At the right edge of a camera drone's body two 5 mm posts, 18 mm apart, stand on the lower deck with the top deck 50 mm above it, and a bracket lowered over them, 40 a year, carries two aerials and an outlet. The aerials are a long-stalked one on a 1/4-36 bulkhead socket with an 8 mm hexagon, and an upright dipole with a 6 mm hub; they must stay between two pairs of 200 mm rotor rings, upper and lower, centred 32 mm outboard of the posts and 112.5 mm fore and aft. The outlet, 8.5 mm across with 7.5 mm flats and a flange 11 mm wide and 1.2 mm thick, comes up through the top deck 12 mm inboard, between two thin walls at 45 degrees whose inner faces would meet at the post line and which need steadying against a post close outside each; expect vibration and dry weather.

Three unlike mounts on one small bracket suit powder printing in PA12, which also gives a little in a knock. It is built standing so that the post bores stay round.

The core is a 12 x 26 mm block, 49.7 mm tall, with 5.6 mm bores. The decks trap it, so it needs no screws.

A boss leaning 45 degrees outboard carries the bulkhead socket through a 3 mm wall. A hexagonal pocket, 8.6 mm across flats, stops the socket turning while its nut is tightened. Lower down, an arm ends in a 26 mm tall clip for the dipole, with a groove for a cable tie.

Inboard, a 9 mm shelf has a flatted hole for the outlet. Its top is 1.4 mm under the deck, so the 1.2 mm flange is trapped with 0.2 mm of play. The shelf's flanks run 0.3 mm from both walls and keep them upright against the posts outside.

The model, in build123d:

```python
"""Right aerial holder."""

from math import sqrt
from build123d import *

THIN = 2.5
MEDIUM = 3
ROTOR_X, ROTOR_Y = 124, 112.5       # rotor axes from the centre
RING_T = MEDIUM
POST_D = 5
BODY_POST = 50
SPACER = 11
Z_LOW_RING = 5
Z_LOW_DECK = Z_LOW_RING + RING_T + SPACER
Z_BAY = Z_LOW_DECK + THIN
Z_TOP_DECK = Z_BAY + BODY_POST
DECK_BLEND = 3
SIDE_POST = (92, 9)
WALL_AT = 101                       # from a rotor's axis to the middle of its wall
OUTLET_X, OUTLET_PLAY, OUTLET_FLANGE = 80, 0.4, 1.2     # from the craft's centre; the outlet is trapped under the top deck
OUTLET_D = 8.5
OUTLET_FLATS = 7.5
OUTLET_FLANGE_D = 11
Z_SHELF = Z_TOP_DECK - OUTLET_PLAY / 2 - OUTLET_FLANGE
SMA = 6.35
HOLDER_BACK, HOLDER_FRONT, HOLDER_Y, HOLDER_PLAY = -6, 6, 13, 0.6   # from the side posts
SMA_AT, SMA_LEAN, SMA_WALL = (8, 2, 41), 45, 3
SHELF_T, SHELF_IN, SHELF_LIP = 9, 6.5, 12.5         # carries an outlet, and holds two walls upright against the posts outside them
SMA_FLATS = 8
DIPOLE_AT, DIPOLE_HUB, DIPOLE_CLIP, DIPOLE_LEAD_Z = (22, -6, 12), 6, 26, 3.5
CLIP_WALL, TIE_W, TIE_T = 1.8, 3, 1                 # a cable tie draws each dipole against its clip
LOW = (Align.CENTER, Align.CENTER, Align.MIN)
HIGH = (Align.CENTER, Align.CENTER, Align.MAX)
SMA_SEAT = Pos(*SMA_AT) * Rot(0, SMA_LEAN, 0)       # outer face of the holder's aerial boss
CLIP_R = DIPOLE_HUB / 2 + CLIP_WALL
TIE_R = (DIPOLE_HUB / 2 + CLIP_R) / 2
TIE_SEAT = Pos(DIPOLE_HUB / 2 - TIE_R, 0, -DIPOLE_CLIP / 2)     # from the top of the clip
SHELF_SEAT = Pos(OUTLET_X - SIDE_POST[0], 0, Z_SHELF - Z_BAY)


def aerial_holder():
    """Drawn for the left side, x outboard and the nose toward -y, and mirrored below for the right: slides over both side posts, shuts the bay's side, and carries a video aerial and a dipole."""
    height, (x, y, z) = BODY_POST - HOLDER_PLAY / 2, DIPOLE_AT
    flank = ROTOR_X + ROTOR_Y - (WALL_AT + THIN / 2 + HOLDER_PLAY / 2) * sqrt(2) - OUTLET_X     # where the shelf's flanks would meet, clear of the walls' inner faces
    root = SIDE_POST[0] + HOLDER_BACK + 1 - OUTLET_X
    with BuildPart() as holder:
        with BuildSketch():
            with Locations(((HOLDER_BACK + HOLDER_FRONT) / 2, 0)):
                RectangleRounded(HOLDER_FRONT - HOLDER_BACK, 2 * HOLDER_Y, DECK_BLEND)
        extrude(amount=height)
        with BuildSketch(Plane(SHELF_SEAT)):
            Polygon((root, flank - root), (flank - SHELF_LIP, SHELF_LIP), (-SHELF_IN, SHELF_LIP - 3), (-SHELF_IN, 0), (root, 0), align=None)
            mirror(about=Plane.XZ)
        extrude(amount=-SHELF_T)
        with BuildSketch(Plane.XZ.offset(-y)):      # the dipole's arm
            Polygon((HOLDER_FRONT - 1, 2), (x - 6, z), (x, z), (x, z + DIPOLE_CLIP - 4), (HOLDER_FRONT - 1, z + DIPOLE_CLIP - 4), align=None)
        extrude(amount=2, both=True)
        with Locations((x, y, z)):
            Cylinder(CLIP_R, DIPOLE_CLIP, align=LOW)
            Cylinder((DIPOLE_HUB + HOLDER_PLAY) / 2, DIPOLE_CLIP, align=LOW, mode=Mode.SUBTRACT)
        with BuildSketch(Plane(Pos(x, y, z + DIPOLE_CLIP) * TIE_SEAT)):     # the tie's way, open to the dipole outboard
            Circle(TIE_R + 2 * TIE_T)
            Circle(TIE_R, mode=Mode.SUBTRACT)
            with Locations((-1, 0)):
                Rectangle(2 * CLIP_R, 2 * CLIP_R, align=(Align.MIN, Align.CENTER))
        extrude(amount=(TIE_W + HOLDER_PLAY) / 2, both=True, mode=Mode.SUBTRACT)
        with Locations(SMA_SEAT):
            Cylinder(6, 10, align=HIGH)
            Cylinder(6, 20, align=LOW, mode=Mode.SUBTRACT)
            Cylinder((SMA + HOLDER_PLAY) / 2, SMA_WALL, align=HIGH, mode=Mode.SUBTRACT)
        with BuildSketch(Plane(SMA_SEAT).offset(-SMA_WALL)):    # keeps the socket's hexagon from turning
            RegularPolygon((SMA_FLATS + HOLDER_PLAY) / 2, 6, major_radius=False)
        extrude(amount=-30, mode=Mode.SUBTRACT)
        with Locations((0, SIDE_POST[1]), (0, -SIDE_POST[1])):
            Cylinder((POST_D + HOLDER_PLAY) / 2, height, align=LOW, mode=Mode.SUBTRACT)
        with Locations(Pos(0, -2, DIPOLE_LEAD_Z) * Rot(0, 90, 0)):      # the dipole's lead
            Cylinder(2, 2 * HOLDER_Y, mode=Mode.SUBTRACT)
    return holder.part


blank = aerial_holder()
with BuildPart() as holder:
    add(blank)
    with BuildSketch(Plane(SHELF_SEAT)):
        Circle((OUTLET_D + OUTLET_PLAY) / 2)
        Rectangle(OUTLET_FLATS + OUTLET_PLAY, OUTLET_FLANGE_D, mode=Mode.INTERSECT)
    extrude(amount=-SHELF_T, mode=Mode.SUBTRACT)
    mirror(about=Plane.YZ, mode=Mode.REPLACE)

result = holder.part
```
